An RF filter and a line coupler sit under a metal shelf behind a rear panel, and this part must screen them on the other sides while letting fan air cool the coils. Take x from the unit's centreline, y from the panel's inner face and depth below the shelf: M4 threads lie at x = -78 and 96, y = 48 and 123; the coils fill x = 0 to 64, y = 46 to 148 down to 64 mm; and the coupler fills x = -52.5 to 2.5, y = 0 to 54 down to 92 mm. The unit's bottom cover is 107 mm down, a water tube stands at x = 107 and its end block at x = 95.5, power supplies begin at y = 203, and the panel's lower flange with a switch on it rises to 89 mm down as far as y = 28; the yearly need is 600.

The shelf and the rear panel already close two sides, so I need only a trough with a front wall. It is 2 mm 5052, laser cut and folded, with no welds. The lips are bent first, then the walls.

The trough is 154 mm wide outside and its floor lies 99 mm below the shelf. The nearest coil keeps 14 mm from the front wall and 20 mm from the side, which limits the loss in the sheet. Lips 17 mm wide take four M4 screws from below and end 4 mm short of the water tube.

At the rear, the floor and the lowest 12 mm of the walls are cut back to y = 32, which clears the panel flange and its switch. The front wall has thirteen slots, 70 x 4 mm, for air. It stops 3 mm short of each side wall to leave room for the bends. These openings are tiny against a 22 m wavelength.

The part in FreeCAD (millimetres):

```python
"""Filter box. The rear panel's inner face lies at y = 2 and the shelf's underside at z = 109; z points up."""

import FreeCAD as App
import Part
from FreeCAD import Vector

CLEAR = {3: 3.4, 4: 4.5, 5: 5.5, 6: 6.6}
T = 2
END_FLANGE = 30
VENT_D = 4
PLATE_Z = 111
BOX_LEFT, BOX_RIGHT, BOX_FRONT, BOX_FLOOR, BOX_LIP = -68, 86, 166, 10, 17

BOX_SCREWS = [Vector(x, y, PLATE_Z - 2 * T) for x in (BOX_LEFT - 10, BOX_RIGHT + 10) for y in (50, 125)]


def line(a, b):
    return Part.LineSegment(a, b).toShape()


def arc(a, middle, b):
    return Part.Arc(a, middle, b).toShape()


def fold(points, along, t=T):
    """Sheet bent square along a middle line, inside radius one thickness, extruded by the vector along."""
    radius = 1.5 * t
    ways = [(b - a).normalize() for a, b in zip(points, points[1:])]
    outs = [along.cross(way).normalize() for way in ways]
    sides, starts, ends = [], [], []
    for h in (-t / 2, t / 2):
        start = points[0] + outs[0] * h
        starts.append(start)
        side = []
        for p, way, next_way, out, next_out in zip(points[1:], ways, ways[1:], outs, outs[1:]):
            centre = p + (next_way - way) * radius
            a = p - way * radius + out * h
            b = p + next_way * radius + next_out * h
            middle = centre + (p - centre).normalize() * (a - centre).Length
            side += [line(start, a), arc(a, middle, b)]
            start = b
        end = points[-1] + outs[-1] * h
        side.append(line(start, end))
        sides.append(side)
        ends.append(end)
    outline = Part.Wire(sides[0] + [line(*ends)] + sides[1][::-1] + [line(*starts)])
    return Part.Face(outline).extrude(along)


def block(xs, ys, zs):
    return Part.makeBox(xs[1] - xs[0], ys[1] - ys[0], zs[1] - zs[0], Vector(xs[0], ys[0], zs[0]))


def holes(places, d, depth=9):
    return [Part.makeCylinder(d / 2, depth, p) for p in places]


def vent(x, z, length, d):
    """Upright slot through the front sheet, centred on x and z."""
    r, h, y = d / 2, (length - d) / 2, BOX_FRONT - T
    a, b = Vector(x - r, y, z - h), Vector(x + r, y, z - h)
    c, e = Vector(x + r, y, z + h), Vector(x - r, y, z + h)
    outline = Part.Wire([
        arc(a, Vector(x, y, z - h - r), b),
        line(b, c),
        arc(c, Vector(x, y, z + h + r), e),
        line(e, a),
    ])
    return Part.Face(outline).extrude(Vector(0, T, 0))


left, right, low, high, front = BOX_LEFT + T / 2, BOX_RIGHT - T / 2, BOX_FLOOR + T / 2, PLATE_Z - 1.5 * T, BOX_FRONT - T / 2

body = fold([Vector(x, BOX_FRONT - 5, z) for x, z in [
    (BOX_LEFT - BOX_LIP, high), (left, high), (left, low), (right, low), (right, high),
    (BOX_RIGHT + BOX_LIP, high)]], Vector(0, 8 - (BOX_FRONT - 5), 0))
end_sheet = fold([Vector(left + 4, y, z) for y, z in [(front - 10, low), (front, low), (front, high)]],
                 Vector(right - left - 8, 0, 0))
box = body.fuse(end_sheet).removeSplitter()

box = box.cut(block((BOX_LEFT, BOX_RIGHT), (0, END_FLANGE + 4), (0, 22)))
box = box.cut(holes(BOX_SCREWS, CLEAR[4]))
box = box.cut([vent((left + right) / 2 + 10 * i, 60, 70, VENT_D) for i in range(-6, 7)])

result = box.removeSplitter()
Part.show(result)
```
